Three of these carry the valve motor of a syringe pump 21 mm behind the lugs of its frame, 2 mm of it a plate, and they must centre it on the valve's axis without adjustment. Each stands in a frame lug with a reamed 5 mm seat, 2.5 mm deep, followed by an M4 thread usable to 11.5 mm from the lug's face. At the other end lies a 2 mm plate with a 6 mm hole, and behind it the motor's 5 mm flange, held by an M4 x 16 screw from the rear. The motor weighs 0.49 kg and gives up to 0.5 N m; the posts stand 33 mm from its axis. That makes 3,600 a year.

Threads don't centre, so plain diameters do it at both ends. A 4.97 mm pilot, 2 mm long, enters the lug's seat, and a 5.97 mm spigot enters the plate.

The spigot is 1.8 mm long, less than the plate's 2 mm. The motor's flange therefore clamps the plate against the post's shoulder and not the spigot's end.

At 3,600 a year this is a bar-turning job in free-cutting stainless 303. The body is 9 mm across and 19 mm between shoulders. The load is small: 0.5 N m over three posts at 33 mm is 5 N each. Below the pilot a 1.5 mm relief groove lets the M4 thread run out, and the stud ends 10 mm under the shoulder, short of the lug's last thread. The rear end is tapped 12.5 mm deep, and the screw uses 10.8. Two flats, 8 mm apart, take a spanner.

The model, in FreeCAD:

```python
"""Motor post. A pilot at one end sits in the faceplate, a spigot at the other in the motor plate."""

import math
import FreeCAD as App
import Part
from FreeCAD import Vector

PITCH = {2: 0.4, 2.5: 0.45, 3: 0.5, 4: 0.7, 6: 1}  # ISO metric coarse
PILOT_PLAY = 0.03  # of a turned pilot in its reamed or bored seat
M4_RELIEF = (3, 1.5)  # diameter and width of the groove behind a turned thread
POST_D, POST_L, POST_AF, POST_FLAT_L = 9, 19, 8, 12
POST_STUD_L = 10
POST_PILOT, POST_SPIGOT = (5, 2), (6, 1.8)  # seat and length; they centre the motor plate on the valve's axis
POST_TAP = (12.5, 15)


def drill_point(d):
    return d / 2 / math.tan(math.radians(70))


def half_section(*points):
    """A turned outline, as (radius, z)."""
    corners = [Vector(r, 0, z) for r, z in points]
    return Part.Face(Part.makePolygon(corners + corners[:1]))


def turned(*points):
    """A half section revolved about the z axis."""
    return half_section(*points).revolve(Vector(0, 0, 0), Vector(0, 0, 1), 360)


def tapped_hole(d, thread, drilled):
    """A countersunk thread at its major diameter, in a blind drilled hole."""
    r, core = d / 2, d - PITCH[d]
    floor = [(core / 2, -thread), (core / 2, -drilled), (0, -drilled - drill_point(core))]
    return turned((0, 0), (r + 0.2, 0), (r, -0.2), (r, -thread), *floor)


pilot, spigot, neck = (POST_PILOT[0] - PILOT_PLAY) / 2, (POST_SPIGOT[0] - PILOT_PLAY) / 2, M4_RELIEF[0] / 2
step, stud, top = -POST_PILOT[1], -POST_PILOT[1] - M4_RELIEF[1], POST_L + POST_SPIGOT[1]
post = turned(
    (0, -POST_STUD_L), (1.5, -POST_STUD_L), (2, 0.5 - POST_STUD_L), (2, stud), (neck, stud), (neck, step),
    (pilot - 0.3, step), (pilot, step + 0.3), (pilot, 0),
    (POST_D / 2 - 0.3, 0), (POST_D / 2, 0.3), (POST_D / 2, POST_L - 0.3), (POST_D / 2 - 0.3, POST_L),
    (spigot, POST_L), (spigot, top - 0.3), (spigot - 0.3, top), (0, top),
)
for y in (-POST_AF / 2 - 2, POST_AF / 2):
    post = post.cut(Part.makeBox(POST_D, 2, POST_FLAT_L, Vector(-POST_D / 2, y, 0)))
post = post.cut(tapped_hole(4, *POST_TAP).translated(Vector(0, 0, top)))

result = post
Part.show(result)
```
